A heat press closes a hot plate onto a cast aluminium lower platen. Between the work and that casting we need a layer that makes up for small errors in flatness and keeps heat from draining downward.

1. The casting's face is 500 x 400 mm with 3 mm corner radii; cover all of it, flush at the edges.
2. The hot face is the same size and runs at up to 232 °C. It can close on the bare layer.
3. Normal force is 5 kN over the whole face, 8 kN at worst, about 50 times a day.
4. Small blanks must be laid in the middle, so the operator needs a lasting mark about 160 mm across. It must not print through.
5. The press has only a few millimetres of closing travel to spare for squeeze.
6. Quantity: 2,000 a year.

Heat and softness together point to closed-cell silicone sponge, about 0.5 g/cm³ and good to 250 °C. Laser cutting from sheet needs no tool and gives the 500 x 400 mm outline with its 3 mm corners directly.

I make it 8 mm thick. At 5 kN the mean pressure is 5,000 / 200,000 = 0.025 MPa. A sponge that takes about 40 kPa at a quarter of its thickness then gives roughly 1.2 mm. That can follow small errors in the plates without using up the closing travel.

The centring mark is a ring engraved in the same set-up, 160 mm in mean diameter, 1.5 mm wide and only 0.3 mm deep. A groove cannot wear off as ink would, and this one is shallow enough to close up under load. A print trial should confirm that it leaves no trace.

CAD program (CadQuery, mm):

```python
"""Cushion. Evens out the pressure and keeps the heat in the work, which is centred on its ring."""

import cadquery as cq

PLATEN_L = 500
PLATEN_W = 400
LOWER_R = 3
FACE_RING = (160, 1.5, 0.3)
CUSHION_T = 8  # thickness of the silicone sponge; its sides are flush with the casting's

d, wide, deep = FACE_RING
ring = (
    cq.Workplane("XY", origin=(0, 0, CUSHION_T - deep))
    .circle((d + wide) / 2)
    .circle((d - wide) / 2)
    .extrude(deep)
)
cushion = (
    cq.Workplane("XY")
    .box(PLATEN_L, PLATEN_W, CUSHION_T, centered=(True, True, False))
    .edges("|Z")
    .fillet(LOWER_R)
    .cut(ring)
)

result = cushion
```
